A gripper's finger hangs on two parallel links, and this outer one keeps it upright. Datum: upper pivot, link plumb, inboard negative.
- Upper pivot: fixed Ø4 pin between two ears 8.3 mm apart.
- Lower pivot: Ø4 pin, 60 mm below, in a fork 8.3 mm wide.
- Each pivot has two plain bushes, Ø5.5, 3 mm long overall, with flanges Ø8 × 0.75 mm that take the thrust.
- Swing 51°, 300,000 cycles.
- Load: up to 62 N of thrust between the pivots.
- Room: with the jaws shut, the inner link's root comes within 3.4 mm inboard of the pivot line at 20 to 25 mm below the upper pivot, and within 8 mm at 50 mm below.
- Needed for left and right fingers, mirrored: 3,000 a year in all.

A straight bar would be the obvious shape, but an eye needs about 4.2 mm round its pivot, and a bar that wide would strike the inner link's root when the jaws shut. The link therefore bows outboard. Its inner edge stays within about 1 mm of the pivot line where room is short.

It is 6.5 mm thick. With a flange on each face that makes 8 mm, which leaves 0.15 mm a side between the ears.

Bowing turns thrust into some bending, but 62 N on an offset of about 4 mm is only 0.25 N m. PBT-GF30 carries that easily, and moulding suits 3,000 a year. A channel 2.2 mm wide, cored from the inner edge by a slide, leaves walls of 2.1 to 2.5 mm between the eyes, and these cool evenly. The eyes themselves are solid: round the bush seats their walls run from 1.4 to 4.9 mm. The thick sides cool last and may hide voids, so the first mouldings must be sawn through there to look.

The link is the same on both faces, so one mould serves left and right. Both bush seats are reamed straight through after moulding.

The part in build123d (millimetres):

```python
"""Outer link."""

from math import acos, cos, radians, tan
from build123d import *

LINK = 60  # between the pivots of every link
DRAFT, FINE_DRAFT = 1.5, 0.6  # outer walls; ribs, bores and links
LINK_HALF = 3.25  # half a link's thickness
BUSH_SEAT = 5.5
EYE_R = 4.2
LINK_WALL = 2.5
OUTER_LINK = [(7.1, 5.6, 5.6), (-6.9, 5.6, 5.2), (-1.1, -15, 45), (-0.7, -37.5, 22), (-7.5, -48.2, 7), (-7.6, -59.3, 4),
              (-2.4, -64.2, 4), (3.8, -64.2, 4.1), (10.1, -27, 190)]
CHANNEL_HALF, CHANNEL_END = 1.1, 4.4  # cored into the outer link's inner edge
UP = (Align.CENTER, Align.CENTER, Align.MIN)


def outline(corners, z=0, inset=0):
    """The face inside anticlockwise rounded corners, at height z, drawn in all round by inset."""
    points, runs = [Vector(x, y, z) for x, y, _ in corners], []
    for k, point in enumerate(points):
        come, go = (point - points[k - 1]).normalized(), (points[(k + 1) % len(points)] - point).normalized()
        turn, left = acos(come.dot(go)), 1 if come.cross(go).Z > 0 else -1
        inward = (go - come).normalized()
        corner = point + inward * (left * inset / cos(turn / 2))
        r = max(corners[k][2] - left * inset, 0.2) if corners[k][2] else 0
        runs.append((corner - come * r * tan(turn / 2), corner + inward * r * (1 / cos(turn / 2) - 1), corner + go * r * tan(turn / 2)))
    edges = []
    for run, following in zip(runs, runs[1:] + runs[:1]):
        if run[0] != run[2]:
            edges.append(Edge.make_three_point_arc(*run))
        edges.append(Edge.make_line(run[2], following[0]))
    return Face(Wire(edges))


def lean(height, draft=DRAFT):
    """How far a drafted wall draws in over a height."""
    return abs(height) * tan(radians(draft))


def slab(corners, half, draft=FINE_DRAFT):
    """The three sections of a plate that is widest in its middle plane, where its mould parts."""
    return [outline(corners, z, lean(z, draft)) for z in (-half, 0, half)]


def post(places, d, z0, z1, mode=Mode.ADD, draft=FINE_DRAFT):
    """Round bosses or cored holes from their root at z0 to their end at z1, where they are d across."""
    radii = (d / 2 + lean(z1 - z0, draft), d / 2)
    with Locations(*[(x, y, min(z0, z1)) for x, y in places]):
        if draft:
            Cone(*(radii if z1 > z0 else radii[::-1]), abs(z1 - z0), align=UP, mode=mode)
        else:
            Cylinder(d / 2, abs(z1 - z0), align=UP, mode=mode)


def bore(places, d, z0, z1):
    """Straight holes between two heights."""
    post(places, d, z0, z1, Mode.SUBTRACT, draft=0)


def lead_in(places, d, z, way, size=0.3):
    """Chamfers the mouths of holes that open at z toward way, +1 or -1."""
    post(places, d, z, z - way * size, Mode.SUBTRACT, draft=45)


def bush_seat(place, half):
    bore([place], BUSH_SEAT, -half, half)
    for side in (1, -1):
        lead_in([place], BUSH_SEAT, side * half, side)


def channel():
    """The slot that keeps the outer link's walls even, with the room that its slide passes through."""
    half, reach = LINK / 2 - CHANNEL_END, 30
    with BuildPart() as blade:
        with BuildSketch(Plane.YZ.offset(EYE_R + 3)):
            with Locations((-LINK / 2, 0)):
                RectangleRounded(2 * half, 2 * CHANNEL_HALF, 0.5)
        extrude(amount=-reach, taper=-FINE_DRAFT)
        back = [(x - LINK_WALL, y, r) for x, y, r in (OUTER_LINK[-2], OUTER_LINK[-1], OUTER_LINK[0])]
        extrude(outline([(-reach, back[0][1], 0), (*back[0][:2], 0), back[1], (*back[2][:2], 0), (-reach, back[2][1], 0)]), LINK_HALF, both=True, mode=Mode.INTERSECT)
    return blade.part


with BuildPart() as link:
    loft(slab(OUTER_LINK, LINK_HALF), ruled=True)
    chamfer(link.faces().filter_by(Plane.XY).edges(), 0.3)
    add(channel(), mode=Mode.SUBTRACT)
    bush_seat((0, 0), LINK_HALF)
    bush_seat((0, -LINK), LINK_HALF)

result = link.part
```
